Carries a brace's knee down to its shank slide, on the inner side. Datum: knee axis; x forward, y up, angles anticlockwise from x, mm.
- Lane 4 mm deep plus play, 18.5 wide, centred on x=7, from y=-130 down. A 4 mm latch pin at (8,-196) reaches 2.75 into the face away from the leg. The bar goes 10 up and 40 down in steps of 10, and must push in past the pin by hand.
- An M3 screw at (3,-253.5) stops it 0.5 below the lowest step.
- It turns on a 19 mm bearing race while a dial beside it is set. The dial has five 5 mm holes at radius 16, from -26° to -134° when straight. A 5 mm screw must fix it every 9° from 0 to 63°.
- The dial's 3 mm pin, radius 13.5, stands at 130° when straight, and must stop at both ends.
- M3 screws: (7.5,-21), (17,-17.5), (13.8,-40.1), (12.2,-51.9).
- 16.5 N m; 400 N lengthwise. Sweat and disinfectant; 120 a year.

The bar is laser-cut from 4 mm aluminium 7075; the bearing's seat and the three 5 mm screw holes are then reamed in one jig, the four M3 holes tapped and the end's ramp milled. The strong alloy is for the disc round the bearing, where the bore and the pin's slot leave rims of little more than 2 mm. At a latch hole, even the full 16.5 N m gives only 81 MPa. But bare 7075 pits in sweat, above all against the steel race, so the finished bar is anodised, 10 µm thick. That narrows each bore by only about 0.01 mm, and leaves the race 0.02 mm of play. The coating is then sealed, because sweat would get into its open pores.

The dial's holes are 27° apart, so three holes in the bar, 36° apart at -80°, -44° and -8°, give every 9° step. At radius 16 the screw presses with 1,030 N, or 52 MPa on 5 x 4 mm. The pin's slot runs from 130° to 193°, on the far side of the axis from that load.

Below the 35 mm disc the bar swells forward, because one M3 screw at x = 17 would miss a straight 18 mm bar. It then runs straight into the lane.

Six 4.2 mm latch holes lie at x = 8. The end has a 30° ramp, 3 mm deep, which lifts the pin as the bar goes in. Its rear 7 mm end 4 mm higher, and that step meets the stop screw.

The part in build123d (millimetres):

```python
"""Inner knee bar."""

import math
from build123d import *

OUTER, INNER = -1, 1
SHANK = 416  # ankle axis to knee axis
KNEE_BACK = 7  # the knee axis lies behind the shank bars
BAR_W = 18
STEP = 10  # pitch of the rows of latch holes for height and depth
PLAY = 0.25  # each side of a sliding bar or band
OVERRUN = 0.5  # a slide meets its stop so far past its last hole
PIN_HOLE = 4.2
LATCH_SCREW = 8.5  # the housing's screws, each side of the plunger
KNEE_BAR_T = 4
LOW_LATCH, HIGH_LATCH = 154, 220  # above the ankle axis
KNEE_DOWN = 40
KNEE_RAISE = 10
KEY_AHEAD = 1  # the knee latches and their holes lie forward, so the thigh module doesn't latch back to front
KNEE_STOP = (-4, LOW_LATCH + LATCH_SCREW)  # this screw of the sleeve is longer, and meets a step in the knee bar's end
KNEE_BAR_STEP = (-2, KNEE_STOP[1] + 1.5 + KNEE_DOWN + OVERRUN)
KNEE_BAR_END = HIGH_LATCH - KNEE_RAISE - 9.5
RAMP_DEEP, RAMP_ANGLE = 3, 30  # the knee bar's end lifts the plunger as it goes in
LEAD_IN = 0.3
RACE_D = 19
RACE_SLIP = RACE_D + 0.03  # as reamed; anodising takes 0.01 of this play
DIAL_CIRCLE = 16
DIAL_MOST = 63
BAR_HOLE_FIRST, BAR_HOLE_PITCH, BAR_HOLES = 10, 36, 3  # a vernier to the dial's holes
SETTING_D = 5
NUT_SCREWS = [(7.5, -21), (17, -17.5)]
DIAL_PIN, DIAL_PIN_R, DIAL_PIN_ANGLE = (3, 8), 13.5, 130  # runs in a slot of the bar, and stops the dial at its first and last setting
KNEE_BAR_R = 17.5
KNEE_BAR_FRONT = [(16, -81), (23.5, -44), (20.5, 2)]
KNEE_BAR_REAR = [(-2, -82), (3.5, -46), (-1, -21)]
KNEE_LOOP_AT, KNEE_LOOP_TILT, KNEE_LOOP_SCREW = (13, -46), 8, 6


def polar(r, degrees):
    return Vector(r * math.cos(math.radians(degrees)), r * math.sin(math.radians(degrees)))


def near(shapes, *points):
    return [shapes.sort_by_distance(point)[0] for point in points]


KNEE_LOOP = Pos(KNEE_LOOP_AT) * Rot(0, 0, -KNEE_LOOP_TILT)
KNEE_LOOP_SCREWS = [(KNEE_LOOP * Pos(0, y)).position for y in (-KNEE_LOOP_SCREW, KNEE_LOOP_SCREW)]
VERNIER = [polar(DIAL_CIRCLE, BAR_HOLE_FIRST + k * BAR_HOLE_PITCH - 90) for k in range(BAR_HOLES)]
KNEE_ROW = [Vector(KNEE_BACK + KEY_AHEAD, HIGH_LATCH - SHANK + shift) for shift in range(-KNEE_RAISE, KNEE_DOWN + 1, STEP)]
KNEE_BAR_HOLES = [([Vector(0, 0)], RACE_SLIP), (VERNIER, SETTING_D), (KNEE_ROW, PIN_HOLE), (KNEE_LOOP_SCREWS + [Vector(point) for point in NUT_SCREWS], 3)]
RAMP_LEN = RAMP_DEEP / math.tan(math.radians(RAMP_ANGLE))


def knee_bar_blank():
    """Flat, about the knee axis; it sweeps forward under the head."""
    rear, front, end = KNEE_BACK - BAR_W / 2, KNEE_BACK + BAR_W / 2, KNEE_BAR_END - SHANK
    x, y = KNEE_BACK + KNEE_BAR_STEP[0], KNEE_BAR_STEP[1] - SHANK
    tip = [(rear, y), (x, y), (x, end), (front, end)]
    with BuildPart() as bar:
        with BuildSketch() as outline:
            Polygon(*tip, *KNEE_BAR_FRONT, polar(KNEE_BAR_R - 1, 50), (0, 0), polar(KNEE_BAR_R - 1, 235), *KNEE_BAR_REAR[::-1], align=None)
            fillet(near(outline.vertices(), *KNEE_BAR_FRONT[:2], *KNEE_BAR_REAR[:2]), 80)
            fillet(near(outline.vertices(), KNEE_BAR_FRONT[2], KNEE_BAR_REAR[2]), 6)
            fillet(near(outline.vertices(), tip[0], tip[3]), 2.5)
            fillet(near(outline.vertices(), tip[1], tip[2]), 1)
            Circle(KNEE_BAR_R)
            for points, d in KNEE_BAR_HOLES:
                with Locations(points):
                    Circle(d / 2, mode=Mode.SUBTRACT)
            arc = Edge.make_three_point_arc(*(polar(DIAL_PIN_R, DIAL_PIN_ANGLE + DIAL_MOST * k / 2) for k in range(3)))
            SlotArc(arc, DIAL_PIN[0] + 2 * PLAY, mode=Mode.SUBTRACT)
        extrude(amount=KNEE_BAR_T)
    return bar.part


def knee_bar_face(side):
    """The height of the face that looks away from the leg."""
    return KNEE_BAR_T * (side == OUTER)


side = INNER

end, face = KNEE_BAR_END - SHANK, knee_bar_face(side)
with BuildPart() as bar:
    add(knee_bar_blank())
    with BuildSketch(Plane.YZ):
        Polygon(*[(end, face), (end + RAMP_LEN, face), (end, face + side * RAMP_DEEP)][::side], align=None)
    extrude(amount=BAR_W, both=True, mode=Mode.SUBTRACT)
    chamfer(near(bar.edges(), (RACE_SLIP / 2, 0, KNEE_BAR_T - face)), LEAD_IN)

result = bar.part
```
